Each side castor of a cleaning robot hangs under a seat that rides on a sprung arm. You design the seat.

From the castor's swivel axis as datum:

- The castor's top plate is 67 wide and 77 long, with M8 screws at ±25.75 across and ±30.75 fore and aft. It bolts on from below.
- Two upright steel cheeks carry the seat. Their inner faces stand at ±42 across, and they run from 98 ahead to 44 behind.
- A coil spring, 32 outside, presses on the middle from above with up to 360 N. A separate steel disc, 22 across and welded onto the seat, keeps it in place.

The wheel touches the floor 26 from the axis, in any direction. Its worst load is 1,000 N, the castor's rating, when the arm is at the end of its travel. It works on wet floors with detergent. Quantity: 600 a year.

A flat plate between the cheeks does the whole job. I make it 84 × 88, so its cut width spaces the cheeks when they are welded on. It sets neither their height nor their tilt, so a jig must hold the seat at its height, with a pin through the arm's two pivot holes to keep them in line.

The wheel's offset decides the thickness. With 1,000 N acting 26 behind the axis, the rear pair of screws takes 500 + 26,000/61.5 = 923 N, or 461 N each. Each screw sits 16.25 from its cheek, so the plate bends with 7.5 N m. Counting only half the length less one hole, 35 mm, a 5 mm plate sees 51 MPa. S235 is ample, and welds to steel cheeks.

The four holes are 9 mm, which gives M8 screws room. There is space on top for weld nuts, 8 clear of the cheeks, so one key is enough under the machine. The part is laser-cut, tumbled and powder coated after welding.

The part in CadQuery (millimetres):

```python
"""Castor arm. The castor's seat; its cut width spaces the cheeks."""

import cadquery as cq

CLEAR = {3: 3.4, 4: 4.5, 5: 5.5, 6: 6.6, 8: 9}
CASTOR_HOLES = [(x, y) for x in (-25.75, 25.75) for y in (-30.75, 30.75)]  # 61.5 x 51.5 top plate pattern
ARM_INSIDE = 42
ARM_T = 5

result = (
    cq.Workplane("XY")
    .rect(2 * ARM_INSIDE, 2 * 44)
    .pushPoints(CASTOR_HOLES)
    .circle(CLEAR[8] / 2)
    .extrude(ARM_T)
)
```
